Close off the end of a small electric thruster's hub, so that water leaves or enters it smoothly; the thruster runs both ways.

The hub's end is flat and 37.5 mm across, and nothing projects beyond it. Two posts in it, 12.5 mm either side of the axis, have holes for 2.2 x 9.5 mm thread-forming screws, with 8 mm of depth. The screw heads are 4.2 mm across. A motor cable leaves sideways through the hub, just short of the end face, and needs no room here.

The hub is flooded, so pressure is equal inside and out, down to 100 m. The part feels only the stream, sand, and the odd knock when weed is cleared. It has to come off for access to the shaft. Plan for 2,100 a year.

With no pressure across it, this is a fairing, and at 2,100 a year a small mould is the cheap way. Polycarbonate takes knocks without cracking.

The rim is 37.5 mm across, flush with the hub. From there a full, rounded curve closes to a small flat 23 mm further on. A long point would suit flow one way only and would break first.

The wall is about 2.5 mm. Two hollow posts inside, with walls of 1.8 mm, reach the hub's end face and carry the screw load straight to it. Where they merge with the outer wall, the plastic is up to 3.8 mm thick; a faint sink mark there does no harm. Each screw sits at the bottom of a well, 4.6 mm wide and widening outward, with 2.5 mm of plastic under the head. That leaves 7 mm of the 9.5 mm screw in the hub, inside its 8 mm hole. Inside and outside both draw along the axis, so the mould needs no slide, and the gate sits on the rim.

CAD program (OpenSCAD, mm):

```openscad
// Round cone.

$fn = 96;

SIDES = [1, -1];
LINER = 2.5;  // wall at the tip, and plastic under the screw heads
HUB_R = 19;
CONE_SCREW_R = 12.5;
CONE_LENGTH = 23;

BLUNT = [0.55, 0.55, 0.04];
CURVE_STEPS = 64;

function bezier(a, b, c, d) = [
    for (i = [0 : CURVE_STEPS])
        let (t = i / CURVE_STEPS, u = 1 - t)
            u * u * u * a + 3 * u * u * t * b + 3 * u * t * t * c + t * t * t * d
];

// An upright cone from d0 across at z0 to d1 at z1.
module taper(z0, z1, d0, d1) {
    translate([0, 0, z0])
        cylinder(h = z1 - z0, d1 = d0, d2 = d1);
}

module at_cone_screws() {
    for (way = SIDES)
        translate([0, way * CONE_SCREW_R, 0])
            children();
}

// A cone with a curved flank about z, from radius r at z0 to a small flat at z1.
module ogive(r, z0, z1, tip, fullness) {
    flank = bezier(
        [r, z0],
        [r - 0.4, z0 + (z1 - z0) * fullness[0]],
        [r * fullness[1], z1 - (z1 - z0) * fullness[2]],
        [tip, z1]
    );
    rotate_extrude()
        polygon(concat(flank, [[0, z1], [0, z0]]));
}

module outside() {
    difference() {
        ogive(HUB_R - 0.25, 0, CONE_LENGTH, 1.5, BLUNT);
        at_cone_screws() {
            taper(LINER, CONE_LENGTH, 4.6, 5.2);
            taper(-1, 3, 2.4, 2.4);
        }
    }
}

module room() {
    difference() {
        ogive(HUB_R - 2.7, -1, CONE_LENGTH - LINER, 1.5, BLUNT);
        at_cone_screws()
            taper(-2, CONE_LENGTH, 8, 8.8);
    }
}

// Drawn with its rim on z = 0.
difference() {
    outside();
    room();
}
```
